The video camera of a quadcopter hangs between two side cheeks at the nose. Design the right one, 500 a year.

Datum: the camera's tilt axis at your inner face, x forward, y left, z up, in mm. The camera's side lies 1 inside that face. Two M2 screws hold it, at (0, 0) and 6 below, each with a 5 washer and a 3.8 head. The lower one swings 35° forward. Your opening for them will take a soft insert, and their heads must not stand proud.

The base plate is at z = -19, the top plate at z = 12.5. An M3 screw comes through each at x = -4, y = -2.75 and enters 5. A spacer bar meets your inner face at (-13.2, -15.5), held by an M2 screw with a 3.8 head.

An action camera above adds 7.5 N. The nose meets walls first, so shield the lens: 18.5 across, it ends at x = 9.5, centred on z = -3 when level.

The cheek is structure and bumper in one, so I mill it from 7075-T6 plate and anodise it.

Thickness follows from the M3 screws that enter its edges. At 5.5 mm there is 1.25 mm of metal on each side of the thread, or 0.95 mm where the shallow panel crosses the lower one. The holes are tapped 7 mm deep for 5 mm of screw.

One window clears both washers through the full 35° swing. The screws sit inside it, with their heads about 2 mm below the outer face. The bar's screw head sinks into a 2 mm counterbore.

The front edge reaches about 12.6 mm ahead of the tilt axis, and a 1.5 mm facet breaks its outer corner. With the camera level, the metal leads the lens. Tilted far up, the lens ring's lower edge comes about 2 mm past it, which I accept to keep the side view open.

The foot is 19 mm long against 7 mm at the top. A triangular eye, a shallow panel and a groove complete the outer side.

CAD program (FreeCAD, mm):

```python
"""Right cheek. Its inner face lies at y = 0, its outer face toward -y."""

import math

import FreeCAD as App
import Part
from FreeCAD import Vector

M3 = 3
M2_CLEAR = 2.2
M3_CORE = 2.5
FOOT_H = 3
BOTTOM_T = 3
ARM_T = 5.5
MIDDLE_T = 3
STANDOFF_H = 23
Z_BOTTOM = FOOT_H
Z_ARM = Z_BOTTOM + BOTTOM_T
Z_MIDDLE = Z_ARM + ARM_T
Z_DECK = Z_MIDDLE + MIDDLE_T
Z_TOP = Z_DECK + STANDOFF_H
TILT_X = 128.5
TILT_Z = 25
CHEEK_Y, CHEEK_T, CHEEK_FACET, CHEEK_RECESS = 11, 5.5, 1.5, 0.3
CHEEK_TOP, CHEEK_FOOT = Z_TOP - TILT_Z, Z_ARM - TILT_Z
CHEEK_FRONT = [(-0.5, CHEEK_TOP, 0), (9, 5.8, 2.5), (12.9, -5, 2.5), (2, CHEEK_FOOT, 0)]
CHEEK_BACK = [(-17, CHEEK_FOOT, 1), (-16.5, -14.5, 4), (-10.5, -3.5, 15), (-7.5, 4, 15), (-7.5, CHEEK_TOP, 1)]
CHEEK_WINDOW = [(-1.2, 4.2, 2), (-5.2, -2, 3), (-5.2, -6.3, 2), (1, -9.6, 3), (6.8, -6.3, 2), (6.8, 0, 3), (4, 3.7, 3)]
CHEEK_EYE = [(-8.3, -4.5, 1.1), (-12.3, -13, 1.1), (-6.5, -11.5, 1.1)]
CHEEK_PANEL = [(-6, -12.7, 1.1), (14, -5.5, 1.1), (14, -17, 1.1), (-6, -17, 1.1)]
CHEEK_GROOVE = ((5, 1), (13, 1.8), 2)  # from, to, width
CAGE_Y = CHEEK_Y + CHEEK_T / 2
CAGE_SCREW = (TILT_X - 4, CAGE_Y)  # above and below
CAGE_THREAD, CAGE_DRILL = 7, 8.2
BAR_AT = (-13.2, -15.5)
BAR_HEAD_D = 4.2
BAR_HEAD_SINK = 2


def rounded(points):
    """The face inside an outline, each corner rounded by its radius."""
    corners = [Vector(x, 0, z) for x, z, radius in points]
    bends = []
    for i, corner in enumerate(corners):
        radius = points[i][2]
        if not radius:
            bends.append((corner, None, corner))
            continue
        back = (corners[i - 1] - corner).normalize()
        ahead = (corners[(i + 1) % len(corners)] - corner).normalize()
        inward = (back + ahead).normalize()
        half = back.getAngle(ahead) / 2
        reach = radius / math.tan(half)
        middle = corner + inward * (radius / math.sin(half) - radius)
        bends.append((corner + back * reach, middle, corner + ahead * reach))
    edges = []
    for i, (start, middle, end) in enumerate(bends):
        edges.append(Part.LineSegment(bends[i - 1][2], start).toShape())
        if middle is not None:
            edges.append(Part.Arc(start, middle, end).toShape())
    return Part.Face(Part.Wire(edges))


outer = Vector(0, -CHEEK_T, 0)
part = rounded(CHEEK_FRONT + CHEEK_BACK).extrude(outer)
rim = [e for e in part.Edges if e.CenterOfMass.y < -CHEEK_T + 0.01]
part = part.makeChamfer(CHEEK_FACET, [e for e in rim if e.CenterOfMass.x > CHEEK_FRONT[0][0]])

for opening in (CHEEK_WINDOW, CHEEK_EYE):
    part = part.cut(rounded(opening).extrude(outer))

# The groove runs from the window out through the front edge
start, end = [Vector(x, 0, z) for x, z in CHEEK_GROOVE[:2]]
side = (end - start).cross(Vector(0, 1, 0)).normalize() * (CHEEK_GROOVE[2] / 2)
groove = Part.Face(Part.makePolygon([start + side, end + side, end - side, start - side, start + side]))
for recess in (rounded(CHEEK_PANEL), groove):
    part = part.cut(recess.translated(outer).extrude(Vector(0, CHEEK_RECESS, 0)))

bar = Vector(BAR_AT[0], -CHEEK_T, BAR_AT[1])
part = part.cut(Part.makeCylinder(M2_CLEAR / 2, CHEEK_T, bar, Vector(0, 1, 0)))
part = part.cut(Part.makeCylinder(BAR_HEAD_D / 2, BAR_HEAD_SINK, bar, Vector(0, 1, 0)))

for z, up in ((CHEEK_TOP, 1), (CHEEK_FOOT, -1)):
    screw = Vector(CAGE_SCREW[0] - TILT_X, -CHEEK_T / 2, z)
    part = part.cut(Part.makeCylinder(M3_CORE / 2, CAGE_DRILL, screw, Vector(0, 0, -up)))
    part = part.cut(Part.makeCylinder(M3 / 2, CAGE_THREAD, screw, Vector(0, 0, -up)))

result = part
Part.show(result)
```
